30,000 a year: the lower frame plate of a switch's spring mechanism. It lies on the plastic cover and carries everything that turns. Datum is the shaft's axis.

- Shaft journal: 8 mm, turning
- Four frame posts with 5 mm tails, riveted: (±23.9, -2.7) and (±28, -48)
- Spring anchor pin with 5 mm ends, turning: (0, -61). It brings 340 N.
- Crank: sweeps 0.1 mm above the plate. Its 8 mm pin passes down through it on a 27 mm radius about the -y line and drives a slider by 10.55 mm to each side. Rubber buffers stop the slider within another 2 mm; the pin must never be the stop.
- Cover: two 6 mm pegs, 1.8 mm high, at (0, 21) and (0, -45). They hold the frame against 30 N m from a forced handle.
- Four 3.5 mm screws from above: (±27, 22.5) and (±27, -66.5)

The housing around it leaves 70 x 104 mm, centred on (0, -22). Cabinet air, no service.

All bearings and fixings lie in one plane, so a flat blank does the job: 2 mm S355, pierced and blanked in one die, then zinc plated. One die also keeps the hole positions true to each other, on which the swing of the mechanism depends.

The anchor pin loads its hole with 340 / (5 × 2) = 34 MPa, so 2 mm is ample. It is also just thicker than the pegs are high, and they stay below the sweeping crank.

The outline is 68 x 99.5 mm. It nearly fills the housing, which lets the four screws clamp the plate at its corners, outside the moving parts.

Holes for turning parts and pegs have 0.15 mm play; those for the riveted posts only 0.1 mm.

The crank pin runs in an arc slot 9 mm wide, 0.5 mm clear on each side. The slot lets the pin's centre go to asin(12.55 / 27) = 27.7° from the middle. That covers the 2 mm overrun, so the buffers stop the slider and the pin is spared.

CAD program (build123d, mm):

```python
"""Bottom plate."""

from math import acos, asin, cos, degrees, radians, sin
from build123d import *

RUN = 0.15
CUT = Mode.SUBTRACT
SIDES = (-1, 1)
OVERRUN = 2
AXIS = (-25, 22)
CAM_PLAY = 70
CAM_SWING = 58  # to each side of dead centre; the cam takes the crank along only 12 degrees past that
CRANK_SWING = CAM_SWING - CAM_PLAY / 2
CRANK_R, CAM_R, ANCHOR_R, POST_R = 27, 18, 61, 24
STROKE = 2 * CRANK_R * sin(radians(CRANK_SWING))
PLATE_T = 2
BOTTOM_PLATE = (68, 99.5)
POST_D = 8
POST_TAIL = 5
ANCHOR_TAIL = 5
EAR_R = 7
POST_ANGLE = CAM_SWING + degrees(acos((CAM_R ** 2 + POST_R ** 2 - (EAR_R + POST_D / 2) ** 2) / (2 * CAM_R * POST_R)))  # where the cam's ear meets them
PEG_D, PEGS = 6, [(0, 21), (0, -45)]  # they locate the frame on the cover
FRAME_SCREWS = [(i * 27, j * 44.5) for i in SIDES for j in SIDES]  # about the middle of the housing
CRANK_PIN_D = 8
JOURNAL_D = 8


def polar(r, angle):
    return r * sin(radians(angle)), -r * cos(radians(angle))


ANCHOR = polar(ANCHOR_R, 0)
POSTS = [polar(POST_R, i * POST_ANGLE) for i in SIDES] + [(i * 28, -48) for i in SIDES]  # the first two stop the cam and the handle


def crank_slot(mode):
    """The crank pin swings clear in it: the buffers stop the flying slider, which spares the pin."""
    swing = degrees(asin((STROKE / 2 + OVERRUN) / CRANK_R))
    SlotArc(Edge.make_circle(CRANK_R, start_angle=270 - swing, end_angle=270 + swing), CRANK_PIN_D + 1, mode=mode)


def frame_holes(journal):
    Circle((journal + RUN) / 2, mode=CUT)
    with Locations(*POSTS):
        Circle((POST_TAIL + 0.1) / 2, mode=CUT)
    with Locations(ANCHOR):
        Circle((ANCHOR_TAIL + RUN) / 2, mode=CUT)


with BuildPart() as plate:
    with BuildSketch():
        with Locations((0, -AXIS[1])):
            RectangleRounded(*BOTTOM_PLATE, 3)
            with Locations(*FRAME_SCREWS):
                Circle(2, mode=CUT)
        with Locations(*PEGS):
            Circle((PEG_D + RUN) / 2, mode=CUT)
        frame_holes(JOURNAL_D)
        crank_slot(CUT)
    extrude(amount=PLATE_T)

result = plate.part
```
